Design the shaft of a 400 W servo motor. Positions run rearward from the flange face.
- Output: 14 h6, ending at -30; key 5 x 5 x 16 centred at -21.7; M5 end thread, 8 deep.
- Lip seal for a 15 h11 track, from -2.5 to 1.5.
- Front bearing, bore 15, from 3 to 14, fitted from the drive end and locked both ways, with a DIN 471 circlip in front.
- Rotor core, bore 17, from 24 to 58, with a 4 mm balance ring at each end, all pressed on from the rear. The core has an inward tab 3.8 wide, its tip 7.7 from the axis.
- Rear bearing, bore 12, from 65.5 to 73.5.
- Encoder magnet holder at 75.5: pilot 6.98 x 2 and an M5 stud reaching 9 deep.
- Loads: 245 N across at -22, 74 N along, 3.81 N m peak, 3,000 rpm.
- Quantity: 50,000 a year.

The diameters fall away on both sides of a 20 mm collar, so everything slides on from its own end. The collar runs from 14 to 20 mm and stops the front bearing on one side and the first balance ring on the other.

C45 turns well from bar, and its seal track can be induction hardened. The seats are ground, with undercuts 1.1 mm wide and 0.2 mm deep for the wheel. In the one at the front bearing, 14.6 mm in diameter, the side load gives about 23 MPa in bending.

The seal track is 14.9 mm. That is inside 15 h11 and lets the front bearing pass without scraping it. The core seat is 17.04 mm for a press fit. Its keyway, 4 mm wide, runs out over the 15 mm neck behind, so the tabbed core can enter from the rear. The output keyway is 3 mm deep and open at the shaft's end. A 7 mm socket in the rear end centres the magnet holder ahead of its thread.

The model, in OpenSCAD:

```openscad
// Shaft.

$fn = 96;

EDGE = 0.3;  // broken edges
SHAFT_D = 13.995;
SHAFT_OUT = 30;
STEP_AT = -5;
KEY_W = 5;
KEY_L = 16;
KEYWAY_DEPTH = 3;
KEYWAY_W = 4.98;  // P9
KEY_AT = -21.7;
END_THREAD = 8;
TRACK_D = 14.9;  // 15 h11 under the seal: the bearing passes clear of it
JOURNAL_FIT = 0.005;  // k5
COLLAR_D = 20;
SEAT_D = 17.04;
CORE_KEYWAY_W = 4;  // for the tab in each rotor sheet
CORE_KEYWAY_FLOOR = 7.6;  // measured from the axis
NECK_D = 15;
SHAFT_END_AT = 75.5;
UNDERCUT_W = 1.1;  // run-out for the grinding wheel
UNDERCUT = 0.2;
REAR_SOCKET_D = 7;  // centres the magnet holder
REAR_SOCKET_L = 2.3;
FRONT_BEARING = [15, 35, 11];  // 6202
FRONT_BEARING_AT = 3;
REAR_BEARING = [12, 28, 8];  // 6001
REAR_BEARING_AT = 65.5;
SHAFT_CLIP_GROOVE = 14.3;
SHAFT_CLIP_SLOT = 1.1;
SHEET_T = 0.5;
SHEETS = 68;
STACK_AT = 24;
ROTOR_BORE = 17;
BALANCE_T = 4;
PITCH = 0.8;  // M5
STACK_L = SHEETS * SHEET_T;
STACK_END = STACK_AT + STACK_L;
SHIM_AT = FRONT_BEARING_AT + FRONT_BEARING[2];
SEAT_FROM = STACK_AT - BALANCE_T;
SEAT_TO = STACK_END + BALANCE_T;
KEYWAY_FROM = STACK_AT - 0.5;
eps = 0.01;

FRONT_JOURNAL_D = FRONT_BEARING[0] + JOURNAL_FIT;
REAR_JOURNAL_D = REAR_BEARING[0] + JOURNAL_FIT;
TRACK_TO = FRONT_BEARING_AT - SHAFT_CLIP_SLOT;
SHAFT_GROOVES = [  // diameter, from, width
    [SHAFT_CLIP_GROOVE, TRACK_TO, SHAFT_CLIP_SLOT],
    [FRONT_BEARING[0] - 2 * UNDERCUT, SHIM_AT - UNDERCUT_W, UNDERCUT_W],
    [ROTOR_BORE - 2 * UNDERCUT, SEAT_FROM, UNDERCUT_W],
    [REAR_BEARING[0] - 2 * UNDERCUT, REAR_BEARING_AT, UNDERCUT_W],
];

// Half section of a blind tapped hole along -Z: chamfer, thread, tap drill and its point.
module tapped_hole(d, depth) {
    r = d / 2;
    core = (d - PITCH) / 2;
    drilled = depth + 2 * PITCH;
    polygon([
        [0, eps], [r + 0.2, eps], [r + 0.2, 0], [r, -0.2], [r, -depth],
        [core, -depth], [core, -drilled], [0, -drilled - core * tan(31)],
    ]);
}

// The drive end, the collar and the rear end as (radius, z).
module shaft_steps() {
    end = SHAFT_D / 2;
    track = TRACK_D / 2;
    front = FRONT_JOURNAL_D / 2;
    seat = SEAT_D / 2;
    rear = REAR_JOURNAL_D / 2;
    polygon([
        [0, -SHAFT_OUT],
        [end - EDGE, -SHAFT_OUT], [end, EDGE - SHAFT_OUT],
        [end, STEP_AT], [end + 0.2, STEP_AT], [track, STEP_AT + 0.7],
        [track, TRACK_TO + EDGE], [front, FRONT_BEARING_AT - EDGE],
        [front, SHIM_AT], [COLLAR_D / 2, SHIM_AT],
        [COLLAR_D / 2, SEAT_FROM], [seat, SEAT_FROM],
        [seat, SEAT_TO], [seat - EDGE, SEAT_TO + 1],
        [NECK_D / 2, SEAT_TO + 1], [NECK_D / 2, REAR_BEARING_AT],
        [rear, REAR_BEARING_AT], [rear, SHAFT_END_AT - EDGE],
        [rear - EDGE, SHAFT_END_AT],
        [0, SHAFT_END_AT],
    ]);
}

module rear_socket() {
    socket = REAR_SOCKET_D / 2;
    floor_at = SHAFT_END_AT - REAR_SOCKET_L;
    polygon([
        [0, floor_at], [socket, floor_at], [socket, SHAFT_END_AT - EDGE],
        [socket + EDGE, SHAFT_END_AT], [socket + EDGE, SHAFT_END_AT + eps],
        [0, SHAFT_END_AT + eps],
    ]);
}

module turned_shaft() {
    rotate_extrude()
        difference() {
            shaft_steps();
            for (g = SHAFT_GROOVES)
                translate([g[0] / 2, g[1]])
                    square([COLLAR_D, g[2]]);
            rear_socket();
            translate([0, SHAFT_END_AT - REAR_SOCKET_L])
                tapped_hole(5, END_THREAD);
            translate([0, -SHAFT_OUT])
                mirror([0, 1])
                    tapped_hole(5, END_THREAD);
        }
}

// A round-ended keyway on the -X side, between two cutter centres along Z.
module keyway(floor_r, from, to, width, height) {
    translate([-floor_r, 0, 0])
        rotate([0, -90, 0])
            linear_extrude(height)
                hull()
                    for (z = [from, to])
                        translate([z, 0])
                            circle(d = width);
}

difference() {
    turned_shaft();
    // keyway, open at the end
    keyway(SHAFT_D / 2 - KEYWAY_DEPTH, -SHAFT_OUT - KEY_W,
           KEY_AT + KEY_L / 2 - KEYWAY_W / 2, KEYWAY_W, KEY_W);
    // keyway under the core
    keyway(CORE_KEYWAY_FLOOR, KEYWAY_FROM, KEYWAY_FROM + 2 * STACK_L,
           CORE_KEYWAY_W, CORE_KEYWAY_W);
}
```
